A fly reel's spool turns on this fixed axle and is locked onto it by a sliding latch. Heights are from the inner face of the back plate, which is 2 mm thick with a 5 mm hole countersunk 0.7 mm deep to 6.4 mm behind, where nothing may stand proud: the spool's hardened 6 mm bore, which may close by 0.02 mm in assembly, runs from 1 to 22 mm, and its lower face must be carried there; the spool's top face is at 27.5 mm with a 6.3 mm eye, and on it lies a latch lever 1.2 mm thick, whose edge rests 2.3 mm from the axis, retreats to 3.3 mm, and must be pushed aside by the axle as the spool goes on. Allow 0.1 to 0.3 mm of end play, 30 N at 24.5 mm and 50 N at 35.1 mm sideways, and 30 N outward, in water; 300 yearly.

Phosphor bronze runs well against the hardened bore, stands water and can be peened, so the spindle is turned from bar in that alloy. The journal is 5.95 mm, which leaves 0.03 mm of play even if the bore closes.

An 11 mm collar, 1 mm thick, carries the spool and braces the spindle on the plate. The 5 mm tail below it is peened into the countersink. If the tail alone took the side loads, it would see (30 × 24.5 + 50 × 35.1) / 12.3 = 202 MPa, which hard-drawn bar carries.

The latch groove is 3.8 mm across and runs from 27.3 to 28.9 mm, 0.2 mm beyond the lever on each face; that sets the end play. The lever hooks 0.7 mm under the head and stays 0.4 mm off the groove's bottom, so it does not drag. The head is domed to cam the lever aside, and at 5.95 mm it passes the bore.

CAD program (CadQuery, mm):

```python
"""Spindle."""

import math

import cadquery as cq

FACE_Z = 28  # from the back plate's outer face to the rim of the spool's top, which rises by CROWN and BOSS_H to its middle
BACK_T = 2
PEEN, TAIL_PLAY, TAIL_LEAD = 0.7, 0.04, 0.2  # countersink for a peened tail; the tail's play and chamfer as turned
BEARING_D, BEARING_PLAY, DOME_H, DOME_LAND = 6, 0.05, 2, 0.3
SPINDLE_TAIL_D, COLLAR_D, COLLAR_T, NECK_D, END_PLAY = 5, 11, 1, 3.8, 0.2
CROWN = 1
BOSS_H = 0.5
LEVER_T = 1.2
CROWN_Z = FACE_Z + CROWN
BOSS_Z = CROWN_Z + BOSS_H
NECK_Z = BOSS_Z - END_PLAY
NECK_TOP = BOSS_Z + LEVER_T + END_PLAY


def tail(d, wall, peened):
    """A rivet tail below z = 0: spread into its countersink, or as turned, with the same metal in its length."""
    r = (d if peened else d - TAIL_PLAY) / 2
    if peened:
        return (
            cq.Workplane("XZ")
            .polyline([(0, 0), (r, 0), (r, PEEN - wall), (r + PEEN, -wall), (0, -wall)])
            .close()
            .revolve(360, (0, 0, 0), (0, 1, 0))
        )
    metal = (d / 2) ** 2 * wall + PEEN**2 * (d / 2 + PEEN / 3)
    length = (metal + r * TAIL_LEAD**2) / r**2
    return cq.Workplane("XY").circle(r).extrude(-length).faces("<Z").edges().chamfer(TAIL_LEAD)


def dome(d, height, land):
    """A domed head on z = 0, with a cylindrical land at its rim."""
    rise = height - land
    radius = ((d / 2) ** 2 + rise**2) / (2 * rise)
    half = math.atan2(rise, d / 2)  # half the arc's angle from the axis to the rim
    middle = (radius * math.sin(half), height - radius * (1 - math.cos(half)))
    return (
        cq.Workplane("XZ")
        .moveTo(0, 0)
        .lineTo(d / 2, 0)
        .lineTo(d / 2, land)
        .threePointArc(middle, (0, height))
        .close()
        .revolve(360, (0, 0, 0), (0, 1, 0))
    )


peened = True

d = BEARING_D - BEARING_PLAY
spindle = (
    tail(SPINDLE_TAIL_D, BACK_T, peened)
    .union(cq.Workplane("XY").circle(COLLAR_D / 2).extrude(COLLAR_T))
    .union(cq.Workplane("XY").circle(d / 2).extrude(NECK_Z - BACK_T))
    .union(cq.Workplane("XY").circle(NECK_D / 2).extrude(NECK_TOP - BACK_T))
    .union(dome(d, DOME_LAND + DOME_H, DOME_LAND).translate((0, 0, NECK_TOP - BACK_T)))
)

result = spindle
```
